- Forms the front and right walls of a benchtop bath's cabinet. A second half forms the rear and left walls.
- Datum: centre of the base's top face; x right, y rear, z up, in mm.
- Cabinet outside: 197.4 × 347.4. The other half's left wall, 1.21 thick, ends at y = -172.5 and must be joined to this part there.
- Base: M4 screws come up at (±48, -165). The bed plate's corners, which carry pillars, begin at x = ±64.
- Three grilles, with frames 145.4 × 150.4, centred at z = 83.5: one in front at x = 0, two on the right at y = ±77.5. Their barbs' shoulders slope from 1.0 to 1.9 behind the wall's outer face.
- Right handle: M5 screws at y = ±64, z = 204.5; 150 N upward. A plate and a strut back the wall there.
- The bath's rim has its underside at z = 352.3 and a skirt 198.4 × 348.4 inside; the bend between them has an inside radius of 1.2. It must not rest on the walls.
- 1,500 a year.

A cabinet folded in one piece would close round the press brake's tool. An L-shaped half stays open, so this one takes three folds: the right wall, a 15 mm lap for spot welds and a foot flange.

It is 1.21 mm DC01, laser-cut, and powder-coated after the halves are welded. That gauge falls within the slope of the grilles' barbs, so they pull tight.

- **Height:** 351.0 mm leaves 1.3 mm under the rim's flat, and the rim's bend is the reason. Walls 1 mm higher would still clear the flat by 0.3 mm, but their outer top edge would come within 0.04 mm of the bend's inside radius, less than a coat of powder, so the rim would rest on the walls. At 351.0 mm the top edge stays below the bend, and the skirt has about 0.5 mm of play on each side. The other half's designer is asked for the same 351.0 mm.
- **Windows:** 146 × 151 mm gives each grille frame 0.3 mm all round. Only 9 mm of wall remains between the two side windows, which is why the strut has to back it.
- **Foot flange:** 124 mm wide, it ends 2 mm short of the bed plate's corners. Two clinch nuts in it take the base's screws, and 2 mm reliefs free its bend from the wall.
- **Handle:** two 5.5 mm holes pass the M5 screws.

The model, in build123d:

```python
"""Cabinet front. Front and right wall, with a lap that is spot-welded inside the other half."""

import math
from build123d import *

SHEET = 1.21
THICK = 1.52
STEP_BEND = 4.5  # outside size of a corner that is bent in two steps
CLEAR = {3: 3.4, 4: 4.5, 5: 5.5, 6: 6.6}  # clearance holes
CLINCH = {3: (4.2, 6.3, 1.5), 4: (5.4, 7.9, 2), 5: (6.4, 8.7, 2), 6: (8.7, 11, 4)}  # hole, body, height
WIDTH = 200
DEPTH = 350
TOP = 375
CAB_W, CAB_D, CAB_TOP, LAP = WIDTH - 2.6, DEPTH - 2.6, TOP - 2.5, 15  # the walls end below the rim's bend
FOOT_H = 20
DECK = FOOT_H + THICK
CAB_SCREWS = [(x, y) for y in (-165, 165) for x in (-48, 48)]
FOOT_FLANGE = 124
GRILLE_Z = 105
GRILLE_Y = 77.5
WINDOW_W, WINDOW_H = 146, 151
HANDLE_Z = 226
HANDLE_SPAN = 128
POST_Y = HANDLE_SPAN / 2
UP = (Align.CENTER, Align.CENTER, Align.MIN)
X, Y, Z = Vector(1, 0, 0), Vector(0, 1, 0), Vector(0, 0, 1)


def flange(corner, inward, rise, length, height, t, wing=0, stepped=False):
    """A bend and its leg; corner is the middle of the outside corner line, wing lengthens the leg at both ends."""
    size = STEP_BEND if stepped else 2 * t
    plane = Plane(corner, inward, inward.cross(rise))
    with BuildPart() as fold:
        with BuildSketch(plane) as bend:
            if stepped:  # a deep U clears the brake's ram if its corner is bent in two steps of 45 degrees
                outer = size - 1.3
                inner = outer + t * math.tan(math.radians(22.5))
                Polygon((0, size), (0, outer), (outer, 0), (size, 0), (size, t), (inner, t), (t, inner), (t, size), align=None)
                for reach, radius in ((outer, 2 * t), (inner + t, t)):
                    fillet([v for v in bend.vertices() if math.isclose(v.X + v.Y, reach)], radius)
            else:
                with Locations((size, size)):
                    Circle(size)
                    Circle(t, mode=Mode.SUBTRACT)
                Rectangle(size, size, align=Align.MIN, mode=Mode.INTERSECT)
        extrude(amount=length / 2, both=True)
        with BuildSketch(plane):
            with Locations((0, size)):
                Rectangle(t, height - size, align=Align.MIN)
        extrude(amount=length / 2 + wing, both=True)
    return fold.part


def pierce(plane, places, d, depth=6):
    """Round holes through the wall that lies in a plane."""
    with BuildPart() as punches:
        with BuildSketch(plane):
            with Locations(*places):
                Circle(d / 2)
        extrude(amount=depth, both=True)
    add(punches.part, mode=Mode.SUBTRACT)


def wall_at(y):
    """The plane across the product at y, with (x, z) as its coordinates."""
    return Plane.XZ.offset(-y)


h, t, x, y = CAB_TOP - DECK, SHEET, CAB_W / 2, -CAB_D / 2
with BuildPart() as half:
    with Locations((t / 2, y + t / 2, 0)):
        Box(CAB_W - 5 * t, t, h, align=UP)
    with Locations((0, y + t / 2, 0)):
        Box(FOOT_FLANGE, t, 2 * t, align=UP, mode=Mode.SUBTRACT)
        with GridLocations(FOOT_FLANGE + 2, 0, 2, 1):
            Box(2, t, 3 * t, align=UP, mode=Mode.SUBTRACT)  # bend reliefs
    add(flange((0, y, 0), Z, Y, FOOT_FLANGE, LAP, t))
    add(flange((-x + t, y, h / 2), X, Y, h, LAP, t))
    add(flange((x, y, h / 2), -X, Y, h, CAB_D - t, t))
    with BuildSketch(wall_at(y)):
        with Locations((0, GRILLE_Z - DECK)):
            Rectangle(WINDOW_W, WINDOW_H)
    with BuildSketch(Plane.YZ.offset(x)):
        with Locations((-GRILLE_Y, GRILLE_Z - DECK), (GRILLE_Y, GRILLE_Z - DECK)):
            Rectangle(WINDOW_W, WINDOW_H)
    extrude(amount=-t, mode=Mode.SUBTRACT)
    pierce(Plane.YZ.offset(x), [(s * POST_Y, HANDLE_Z - DECK) for s in (-1, 1)], CLEAR[5])
    pierce(Plane.XY, CAB_SCREWS[:2], CLINCH[4][0])

result = half.part
```
